- Keeps a motor's stray field away from magnetic encoder rings, up to 54.6 across, that sit just behind it.
- Lies flat on an aluminium floor inside a 69 bore. Datum: the joint's axis, 0° at +x.
- The encoder's disc turns 1.0 from that floor, so part of this gap must stay free.
- A 23 hub turns through the middle.
- Four hexagon posts, 4.5 across flats with M2.5 studs, clamp it at 30, 150, 210 and 330° on a 61 circle.
- Motor leads come out of the floor at 50° and 290°: up to three side by side, 1.6 thick, 30.65 from the axis. Their plugs are already on.
- Indoors, up to 80 °C.
- 2,000 a year.

A shield has to draw the field into itself, which rules out aluminium or stainless 304. DC01 is cheap soft steel, zinc plated against rust.

Of the 1.0 gap I take half: a 0.5 sheet leaves 0.5 to the turning disc. Whether 0.5 of steel quiets the encoders enough is to be tested.

The disc is 68 across, so it drops into the 69 bore and reaches well past the rings. Its 25 hole clears the hub by 1 mm. The posts clamp it through four 2.7 holes, so it needs no fixings of its own.

The leads decide the last feature. With their plugs on they can't be threaded through holes, so the shield has two notches, 8 wide and open at the rim. They clear the leads by more than 1 mm. It is a flat outline, so a laser cuts it without a tool.

CAD program (CadQuery, mm):

```python
"""Magnetic shield."""

from math import cos, radians, sin
import cadquery as cq

CLEAR_D = {2: 2.2, 2.5: 2.7, 3: 3.4, 4: 4.3}
LEAD_PCD = 57
LEAD_ANGLES = (50, 290)
SHIELD_D, SHIELD_BORE_D, SHIELD_T, SHIELD_NOTCH_W = 68, 25, 0.5, 8
POST_PCD = 61
POST_ANGLES = (30, 150, 210, 330)


def on_circle(pcd, angles):
    return [(pcd / 2 * cos(radians(a)), pcd / 2 * sin(radians(a))) for a in angles]


def lead_places():
    """The middle of each notch's inner end, with x pointing outward."""
    return [
        cq.Location((0, 0, 0), (0, 0, 1), a) * cq.Location((LEAD_PCD / 2, 0, 0))
        for a in LEAD_ANGLES
    ]


shield = (
    cq.Workplane("XY")
    .circle(SHIELD_D / 2)
    .circle(SHIELD_BORE_D / 2)
    .pushPoints(on_circle(POST_PCD, POST_ANGLES))
    .circle(CLEAR_D[2.5] / 2)
    .extrude(SHIELD_T)
)

# open notches, 1 clear of the leads
notch = (
    cq.Workplane("XY")
    .box(SHIELD_D - LEAD_PCD, SHIELD_NOTCH_W, SHIELD_T, centered=(False, True, False))
    .edges("|Z")
    .fillet(1)
)
for place in lead_places():
    shield = shield.cut(cq.Workplane(obj=notch.val().moved(place)))

result = shield
```
